- Closes the front of a screw terminal, guides the wire into its clamp and shields the solder lug below.
- Datum: the terminal's seat, at its back face; y outward, z up. Terminals stand at 7.5 mm pitch.
- Housing edge to meet: y 11 at the back, z -2.4 below, y 23.5 in front, up to z 7.5. A lip 6.55 wide and 0.8 mm deep projects inside it at the back and below, as far as y 20.3.
- Housing slot: 5.6 wide, z 4.9 to 6.3, open forward from y 21.7.
- Housing throat, open below and in front, up to z 4.1: 5.5 wide back to y 19.9, then narrowing to 3.8 at y 18.7.
- Housing passage below z -4.5: about 4.5 wide, back to y 6.2 above a ledge at z -6.65 and to y 7.5 below it, with catching edges at y 9.3 facing backward.
- Current bar: its wings end at z -4.3; below them its tail, 1.5 wide at y 7.7 to 9.2, runs down through the passage to the solder lug.
- Clamp: wire floor z -0.7; moving metal reaches y 19.2 and down to z -4.3.
- Solder lug: 4.6 mm square and 1.5 mm thick, centred at y 15.5, its underside at z -10.
- Wires to 4 mm², ferrule collars to 5.4 mm. A 12 mm finger must not reach live metal.
- Fitted from the front after soldering; 180,000 a year.

Because it goes on last, from the front, the cover hangs by a 5.4 x 1.2 mm tenon in the housing's slot and snaps in below with a two-pronged fork. Each prong is 6.8 mm long and tapers from 1.3 mm at its root to 0.8 mm at the barb. Closing by 0.5 mm strains it, at the mean thickness, about 1.5 x 1.05 x 0.5 / 6.8² = 1.7%, which suits unfilled PA6 V0. It is injection moulded, parted down the middle.

The wire window is 5.5 x 9.5 mm: wide enough for the collar, too narrow for the finger. Its floor ramps up to the clamp's wire floor, so strands cannot slip beneath.

At its front the skirt runs down to z -19, 9 mm below the lug, and it is open underneath for the lead. At the seam the cover fits over the housing's lip with 0.1 mm of play, which makes a stepped path between neighbouring poles as far as y 20.3; farther forward the edges only lie face to face. At 7.4 mm wide it leaves 0.1 mm to the next cover.

The model, in build123d:

```python
"""Terminal cover."""

from build123d import *

DRAFT = 0.6
PLAY = 0.1
TERM_W = 7.4
TERM_D = 27
LEG_Y = 5.2
SEAM_BACK, SEAM_FRONT, SEAM_LOW, SEAM_HIGH = 11, 23.5, -2.4, 7.5
LAP, LAP_W = 0.8, 6.55  # the housing laps inside the cover, for creepage from pole to pole
SKIRT_HEEL, SKIRT_TIP = -13.4, -19
ENTRY_W, ENTRY_H, ENTRY_Z = 5.5, 9.5, -0.7  # passes the collar of a 4 mm2 ferrule, DIN 46228-4
CLIP_W = 3
CLAMP_Y = 15
CAGE_T = 0.8
CAGE_R = 0.4
CAGE_L = 6
BAR_T = 1.5
BAR_Y = 7.7
FORK_W, FORK_T, FORK_Z, PRONG_W = 4.4, 2, -4.6, 0.8
TENON_W, TENON_Y, TENON_Z = 5.4, 22, 5
BARB = 0.55  # of the fork
APRON_Y = CAGE_L / 2 + CAGE_R + CAGE_T
THROAT_Y, THROAT_TOP = CLAMP_Y + CAGE_L / 2 + 0.3, SEAM_HIGH - 1.2
FROM_Y = (Align.CENTER, Align.MIN)


def round_at(sketch, radius, *corners):
    fillet([sketch.vertices().sort_by_distance((*corner, 0))[0] for corner in corners], radius)


def core_pin(width, y0, y1, z0, z1, front_width=None):
    """A drafted pocket that is open at z0 and ends at z1."""
    back, front = width / 2, (front_width or width) / 2
    with BuildPart(mode=Mode.PRIVATE) as pin:
        with BuildSketch(Plane.XY.offset(z0)):
            Polygon((-back, y0), (back, y0), (front, y1), (-front, y1), align=None)
        extrude(amount=z1 - z0, taper=DRAFT)
    return pin.part


def seam_lap(play, bottom):
    back, front, low = SEAM_BACK + LAP + play, THROAT_Y + 2 + play, SEAM_LOW - LAP - play
    with BuildPart(mode=Mode.PRIVATE) as lap:
        with BuildSketch(Plane.YZ):
            Polygon((SEAM_BACK - LAP, bottom), (back, bottom), (back, low), (front, low), (front, 0), (SEAM_BACK - LAP, 0), align=None)
        extrude(amount=(LAP_W + play) / 2, both=True)
    return lap.part


def wire_funnel():
    roof = ENTRY_Z + ENTRY_H / 2 - PLAY
    sections = [(TERM_D, ENTRY_Z, ENTRY_W, ENTRY_H), (SEAM_FRONT + 2, ENTRY_Z, ENTRY_W - 0.03, ENTRY_H - PLAY),
                (CLAMP_Y + APRON_Y + 0.8, (ENTRY_Z + roof) / 2, ENTRY_W - 0.13, roof - ENTRY_Z)]
    with BuildPart(mode=Mode.PRIVATE) as funnel:
        for y, z, width, height in sections:
            with BuildSketch(Plane.XZ.offset(-y)), Locations((0, z)):
                Rectangle(width, height)
        loft(ruled=True)
    return funnel.part


back, front, low, high = SEAM_BACK + PLAY, SEAM_FRONT + PLAY, SEAM_LOW - PLAY, SEAM_HIGH - PLAY
root, catch, ceiling, sill = CLAMP_Y + 1, BAR_Y + BAR_T, FORK_Z - FORK_T, CLAMP_Y + APRON_Y + 0.3
outer, inner = FORK_W / 2, FORK_W / 2 - PRONG_W
with BuildPart() as cover:
    with BuildSketch(Plane.YZ) as side:
        Polygon((back, SKIRT_HEEL), (front, SKIRT_TIP), (TERM_D, SKIRT_TIP), (TERM_D, high), (front, high), (front, low),
                (back, low), align=None)
        round_at(side, 2, (front, SKIRT_TIP), (TERM_D, SKIRT_TIP))
        round_at(side, 0.9, (back, low), (front, high), (back, SKIRT_HEEL))
    extrude(amount=TERM_W / 2, both=True, taper=DRAFT)
    add(core_pin(TERM_W - 1.5, back - 1, TERM_D - 1.4, SKIRT_TIP, ceiling), mode=Mode.SUBTRACT)  # skirt round the solder lug
    add(seam_lap(PLAY, SKIRT_TIP), mode=Mode.SUBTRACT)
    with BuildSketch(Plane.YZ):  # room for the fork to spring and for the clamp's moving metal
        Polygon((LEG_Y, ceiling), (root, ceiling), (root, FORK_Z), (sill, FORK_Z), (sill, 0), (LEG_Y, 0), align=None)
    extrude(amount=TERM_W / 2 - 0.75, both=True, mode=Mode.SUBTRACT)
    add(core_pin(ENTRY_W - 1, sill, front + LAP + 0.5, FORK_Z, ENTRY_Z, ENTRY_W - 0.2))  # ramp up to the clamp's wire floor
    add(core_pin(CLIP_W, sill + 0.8, sill + 2.3, ceiling, FORK_Z + 1.2), mode=Mode.SUBTRACT)  # coring
    with BuildSketch(Plane.XZ.offset(-TENON_Y)), Locations((0, TENON_Z)):  # tenon that hangs the cover in the housing
        Rectangle(TENON_W, THROAT_TOP - PLAY - TENON_Z, align=FROM_Y)
    extrude(amount=TENON_Y - front - 1)
    add(wire_funnel(), mode=Mode.SUBTRACT)
    with BuildSketch(Plane.XY.offset(FORK_Z)):  # fork that snaps into the housing, clear under the bar's wings
        Polygon((inner - 0.5, root), (inner, catch), (inner + 0.15, LEG_Y + 1.2), (outer - 0.05, LEG_Y + 1.2), (outer, catch - 1.3),
                (outer + BARB, catch - 0.2), (outer + BARB, catch + PLAY), (outer, catch), (outer, root), align=None)
        mirror(about=Plane.YZ)
    extrude(amount=-FORK_T)
    chamfer(edges().filter_by(Axis.X).group_by(Axis.Y)[0], 0.3)

result = cover.part
```
